At a robot's elbow a 60 mm square servomotor drives a toothed belt, and this part carries the motor and lets the belt be tightened by 1.5 mm either way. Two bosses with M5 threads stand 77 mm apart, one on each side of the motor, and the belt runs nearly square to the line between them; the motor's face lies level with the bosses and has a 50 mm pilot 2.5 mm high and four 4.5 mm holes on a 70 mm circle, through a flange 7 mm thick. The belt's net pull is 107 N at peak, the shaft and its pulley must pass through, the place is closed and dry, and the need is 300 a year.

The motor hangs under a flat plate that slides on the two bosses. I mill it from 6061 in one clamping, so that pilot bore, threads and slots lie true to each other.

Two slots, 5.5 by 8.5 mm, let the M5 screws shift by 1.5 mm each way along the belt. Clamped at about 5 kN each, they hold 2 × 5,000 × 0.15 = 1.5 kN by friction, far above the belt's pull. A bare 8.5 mm screw head would bear on only about 16 mm² round its slot, at some 300 MPa, and sink into the 6061. Each screw therefore gets a steel washer, 10 mm across and 1 mm thick, which brings this down to about 130 MPa. Through washer and plate, an M5 × 12 screw reaches 6 mm into its boss.

The 50 mm bore centres the motor and lets the pulley's hub through. The motor's screws come from behind its flange into M4 threads in the plate. At 5 mm thick the plate gives them 1.25 diameters.

The outline follows the motor's 60 mm square and reaches out only at the slots, in two tapered ears, 20 mm wide across the slots, that keep at least 3.5 mm of metal round each slot.

The model, in CadQuery:

```python
"""A3 motor plate."""

import cadquery as cq

CLEAR = {5: 5.5}
ELBOW_MOTOR_PILOT = 50
ELBOW_MOTOR_CIRCLE = 70
ELBOW_MOTOR_SCREW = 4
A3_PLATE_T = 5
A3_PLATE_SCREWS = 77

A3_PLATE = [(-30, -30), (-12, -32), (-8, -45), (8, -45), (12, -32), (30, -30), (30, 30), (12, 32), (8, 45), (-8, 45), (-12, 32), (-30, 30)]

plate = (
    cq.Workplane("XY")
    .polyline(A3_PLATE)
    .close()
    .extrude(A3_PLATE_T)
    .edges("|Z")
    .filter(lambda e: abs(abs(e.Center().x) - 12) < 0.01)
    .fillet(9)
    .edges("|Z and (<X or >X)")
    .fillet(5)
    .edges("|Z and (<Y or >Y)")
    .fillet(7)
)

# Pilot of the motor
plate = (
    plate.faces(">Z")
    .workplane(origin=(0, 0, A3_PLATE_T))
    .cskHole(ELBOW_MOTOR_PILOT, ELBOW_MOTOR_PILOT + 1, 90)
)

# Slots that tighten the belt
# The screws in the slots have washers, 10 across and 1 thick, under their heads
plate = (
    plate.faces(">Z")
    .workplane(origin=(0, 0, A3_PLATE_T))
    .pushPoints([(0, -A3_PLATE_SCREWS / 2), (0, A3_PLATE_SCREWS / 2)])
    .slot2D(CLEAR[5] + 3, CLEAR[5])
    .cutThruAll()
)

# Motor
result = (
    plate.faces(">Z")
    .workplane(origin=(0, 0, A3_PLATE_T))
    .polarArray(ELBOW_MOTOR_CIRCLE / 2, 45, 360, 4)
    .hole(ELBOW_MOTOR_SCREW)
)
```
